An actuator swings a digging ladder by pushing on a pin below the ladder's side bar. We need an arm that holds the pin's two cheek plates from the bar; two per rover, four a year.

The datum lies on the bar's lower face, where the arm starts. The bar is 20 mm square aluminium. The pin is 222 mm up along the bar and 100 mm below its face. The actuator's eye needs a 10 mm radius round the pin.

The cheeks stand 20 mm apart, one on each side of the arm. They can lap it between 157 and 207 mm along, and from 98 to 122 mm deep. The inner cheek also runs up to the bar and takes the load in the ladder's plane. The outer one is held only by the arm and brings it 800 N, mostly along the bar. The cheeks' middles are 24.5 mm apart. Everything is welded.

The arm must start square on the bar and then run parallel to it, so that both cheeks find a straight length to weld to. One 90° bend in a round tube does this without a mitred joint.

A 20 mm tube just fills the gap between the cheeks. The legs measure 112 and 200 mm to the corner. The end stops about 22 mm from the pin, which leaves 12 mm round the eye.

The outer cheek's 800 N acts 24.5 mm from the inner one: 19.6 N m across the tube. With a 2 mm wall its section modulus is 464 mm³, so the stress is 42 MPa. The arm could not take the whole actuator load on its 112 mm leg; the inner cheek does that.

I choose 6061 in T4, which bends more readily than T6. The 45 mm bend radius is 2.25 diameters.

CAD program (CadQuery, mm):

```python
"""Ladder arm."""

import math
import cadquery as cq


def polar(length, angle, start=(0, 0)):
    return (start[0] + length * math.cos(math.radians(angle)), start[1] + length * math.sin(math.radians(angle)))


TUBE_W = 20
CRADLE_N = -20
CROSS_TUBES = (190, 414)
ARM_D, ARM_WALL, ARM_BEND_R, ARM_N, ARM_END_S = 20, 2, 45, -142, 214


def bent_tube(d, wall, first, angle, radius, second):
    """Along +y, then turning toward +x; first and second are measured to the corner."""
    setback = radius * math.tan(math.radians(angle / 2))
    path = (
        cq.Workplane("XY")
        .moveTo(0, 0)
        .lineTo(0, first - setback)
        .tangentArcPoint(polar(setback, 90 - angle, (0, first)), relative=False)
        .lineTo(*polar(second, 90 - angle, (0, first)))
    )
    return cq.Workplane("ZX").circle(d / 2).circle(d / 2 - wall).sweep(path)


ARM_BEND = (ARM_D, ARM_WALL, CRADLE_N - TUBE_W / 2 - ARM_N, 90, ARM_BEND_R, CROSS_TUBES[1] - ARM_END_S)

result = bent_tube(*ARM_BEND)
```
